The lens room of a laser welding head is purged through a 6 mm hole in the body's flat side, and in use that hole must be shut against dust and spatter. With the hole as datum, the body has two M4 threads, 8 mm deep, 8 mm ahead of it and 12 mm above and below. Forwards, the flat face ends at 28 mm; to the rear, a water fitting begins at 23 mm. No pressure acts on the closure. It is taken off now and then in the workshop, and 60 are needed a year.

This is a lid without load, so the cheapest piece that lies flat will do: a length of 30 mm wide, 10 mm thick 6061 flat bar, sawn to 36 mm. Only its two screw holes are machined.

The threads lie beside the hole, so the plate is centred on them and reaches 7 mm to the rear of the hole's centre. That leaves 4 mm of flat contact past the hole's edge and stays well clear of the water fitting. Metal on metal is enough against dust, so there is no gasket.

The counterbores are 5 mm deep and sink the 4 mm screw heads, so spatter and passing hoses do not catch on them. The 5 mm left under each head lets an M4 × 12 screw reach 7 mm into the 8 mm thread.

CAD program (FreeCAD, mm):

```python
"""Side cover. The origin lies midway between the screws, on the face that meets the body; x points forwards and y up, so the body's hole is at x = -8."""

import FreeCAD as App
import Part
from FreeCAD import Vector

CLEARANCE = {3: 3.4, 4: 4.5, 5: 5.5, 6: 6.6, 8: 9, 10: 11, 12: 13.5}
COUNTERBORE = {3: 6.5, 4: 7.5, 5: 9.5, 6: 11, 8: 14.5, 10: 17.5}


def grid(xs, ys):
    return [(x, y) for x in xs for y in ys]


def both(size):
    return -size, size


SIDE_COVER = (30, 36, 10)
SIDE_COVER_SCREWS = grid([0], both(12))


def counterbored(shape, size, mouth, head, end, at):
    for x, y in at:
        shape = shape.cut(Part.makeCylinder(CLEARANCE[size] / 2, mouth - end, Vector(x, y, end)))
        shape = shape.cut(Part.makeCylinder(COUNTERBORE[size] / 2, mouth - head, Vector(x, y, head)))
    return shape


part = Part.makeBox(*SIDE_COVER, Vector(-SIDE_COVER[0] / 2, -SIDE_COVER[1] / 2, 0))
part = counterbored(part, 4, SIDE_COVER[2], SIDE_COVER[2] / 2, 0, SIDE_COVER_SCREWS)

result = part
Part.show(result)
```
